- Cools a drone's 15 W computer in air of 40 °C, and carries the parts in the nose.
- Datum: centreline at floor level; x sideways, f forward, z up.
- Computer lid: 44 × 50, front face at f 61, centred on z 332. A soft pad, 40 × 40 × 1 and 3 W/(m K), must be squeezed to 0.8 on it.
- Computer board: front face at f 51.6. Four 2.9 mm screws pass through it at x ±27, z 302 and 362.
- Two 30 mm fans: back faces at f 78, centres at z 314 and 346. Each is 10 deep and has M2.5 screws at two opposite corners, (12, 12) and (-12, -12) from its centre, which also hold the 1.5 mm wall of an air duct against its front.
- M3 standoffs end at f 68: x ±38, z 318, and x ±35, z 376.
- The nose shell is held by an M3 screw from each side, at f 64.5, z 376, meeting this part at x ±57.5.
- 3,000 a year.

Cooling and carrying are one job here, so I make one die casting in A380: fins, bosses and ears come out of the die, and only holes and threads are cut.

The plate is 3 mm thick. Seven upright fins, 66 long and 13.5 high, face the fans and thin from 2.4 to 1.4 mm for draft. Their sides give 7 × 2 × 66 × 13.5 = 12,500 mm². At an assumed 40 W/(m² K), 15 W warms them 30 K above the air, which is to be tested. The pad adds 0.0008 / (3 × 0.0016) × 15 = 2.5 K.

The pad lies in a recess 0.8 deep. Four bosses behind the plate land on the computer's board, so the castings' own heights set the squeeze, not the screws' torque. The fan bosses rise from the plate to f 78. Ears reach out to the standoffs, and the upper ones are thickened to 7 mm for the side screws.

The part in CadQuery (millimetres):

```python
"""Heat sink. Cools the computer, and carries the fans, the nose sensors and the nose shell"""

from math import atan2, cos, tan
import cadquery as cq

FORE = (0, -1, 0)
SIDES = (-1, 1)


def spot(point, way):
    """A place whose z points along way."""
    return cq.Location(cq.Plane(point, normal=way))


def centred(w, h, x=0, y=0):
    return [(x - w / 2, y - h / 2), (x + w / 2, y - h / 2), (x + w / 2, y + h / 2), (x - w / 2, y + h / 2)]


def about_y(half):
    return [*half, *[(-x, y) for x, y in half[::-1]]]


def outline(points, r, ahead, inset):
    """An anticlockwise polygon with corners of radius r, drawn in by inset, at a distance ahead of the origin."""
    p = [cq.Vector(*q) for q in points]
    corners = []
    for a, b, c in zip(p[-1:] + p[:-1], p, p[1:] + p[:1]):
        u, v = (b - a).normalized(), (c - b).normalized()
        half = atan2(u.cross(v).z, u.dot(v)) / 2
        inward = cq.Vector(-(u + v).y, (u + v).x).normalized()
        b = b + inward * (inset / cos(half))
        radius = max(r - inset, 0.5) if half > 0 else -max(r + inset, 0.5)
        run, bulge = radius * tan(half), radius * (1 / cos(half) - 1)
        corners.append((b - u * run, b + inward * bulge, b + v * run))
    first = corners[-1][2]
    pen = cq.Workplane("XZ", origin=(0, -ahead, 0)).moveTo(first.x, first.y)
    for start, middle, end in corners:
        pen = pen.lineTo(start.x, start.y).threePointArc(middle, end)
    return pen.close().val()


def drafted(points, r, levels):
    """A drafted or chamfered body: one outline at each (distance ahead, inset)."""
    return cq.Workplane(obj=cq.Solid.makeLoft([outline(points, r, y, inset) for y, inset in levels], True))


def cones(places, d0, z0, d1, z1):
    """Drafted bosses, from diameter d0 at height z0 up to d1 at z1."""
    cone = cq.Solid.makeCone(d0 / 2, d1 / 2, z1 - z0, cq.Vector(0, 0, z0), cq.Vector(0, 0, 1))
    return [cone.moved(place) for place in places]


PITCH = {2.5: 0.45, 3: 0.5}


def drillings(bores):
    """What drills and taps take away; a blind thread ends in two pitches of core hole and the drill's point."""
    tools = []
    for places, d, start, depth, kind in bores:  # start: below the screw's head
        end = start + depth
        profile = [(0, 1 - start), (d / 2, 1 - start), (d / 2, -end), (0, -end)]
        if kind == "blind tap":
            core, floor = (d - PITCH[d]) / 2, end + 2 * PITCH[d]
            profile[-1:] = [(core, -end), (core, -floor), (0, -floor - 0.6 * core)]
        tool = cq.Workplane("XZ").polyline(profile).close().revolve(360, (0, 0, 0), (0, 1, 0)).val()
        tools += [tool.moved(place) for place in places]
    return tools


CHEEK_SCREWS = [spot((s * 58.9, -64.5, 376), (s, 0, 0)) for s in SIDES]
SINK_BACK, SINK_FRONT, SINK_PADS, FIN_TIPS, FIN_XS = 61, 64, 68, 78, range(-18, 19, 6)  # ahead of the origin
SINK_PLAN = about_y([(33, 296), (33, 310), (43, 313), (43, 323), (33, 326), (33, 366), (42, 371), (57.5, 371), (57.5, 381)])
LID_PLAN = centred(44, 50, 0, 332)
PAD_GAP = 0.8
SINK_SCREWS = [spot((s * 27, -SINK_FRONT, z), FORE) for z in (302, 362) for s in SIDES]
FAN_ZS = (314, 346)
FAN_DEPTH = 10
DUCT_WALL = 1.5
FAN_GRIP = FAN_DEPTH + DUCT_WALL
FAN_SCREWS = [spot((s * 12, -FIN_TIPS - FAN_GRIP, z + s * 12), FORE) for z in FAN_ZS for s in SIDES]
NOSE_POSTS = [spot((s * 38, -SINK_PADS, 318), FORE) for s in SIDES]
MODULE_POSTS = [spot((s * 35, -SINK_PADS, 376), FORE) for s in SIDES]
SINK_BORES = [(SINK_SCREWS, 3.2, 0, 13, "clear"), (NOSE_POSTS + MODULE_POSTS, 3, 0, 8, "tap"),
              (FAN_SCREWS, 2.5, FAN_GRIP, 7, "blind tap"), (CHEEK_SCREWS, 3, 1.4, 5.4, "blind tap")]

sink = drafted(SINK_PLAN, 1.5, [(SINK_BACK, 0), (SINK_FRONT, 0.15)])
for x in FIN_XS:
    sink = sink.union(drafted(centred(2.4, 66, x, 330), 1.1, [(SINK_FRONT, 0), (FIN_TIPS - 0.5, 0.5)]))
for s in SIDES:
    sink = sink.union(drafted(centred(9.6, 7, s * 52.5, 376), 1.5, [(SINK_FRONT, 0), (SINK_PADS, 0.2)]))

bosses = cones(NOSE_POSTS + MODULE_POSTS, 7, -4, 6.5, 0)
bosses += cones(FAN_SCREWS, 6, SINK_FRONT - FIN_TIPS - FAN_GRIP, 5, -FAN_GRIP)
bosses += cones(SINK_SCREWS, 5.8, -12.4, 6.6, -3)
for boss in bosses:
    sink = sink.union(cq.Workplane(obj=boss))

sink = sink.cut(drafted(LID_PLAN, 2, [(SINK_BACK, -1), (SINK_BACK + PAD_GAP, -0.7)]))
for tool in drillings(SINK_BORES):
    sink = sink.cut(cq.Workplane(obj=tool))

result = sink
```
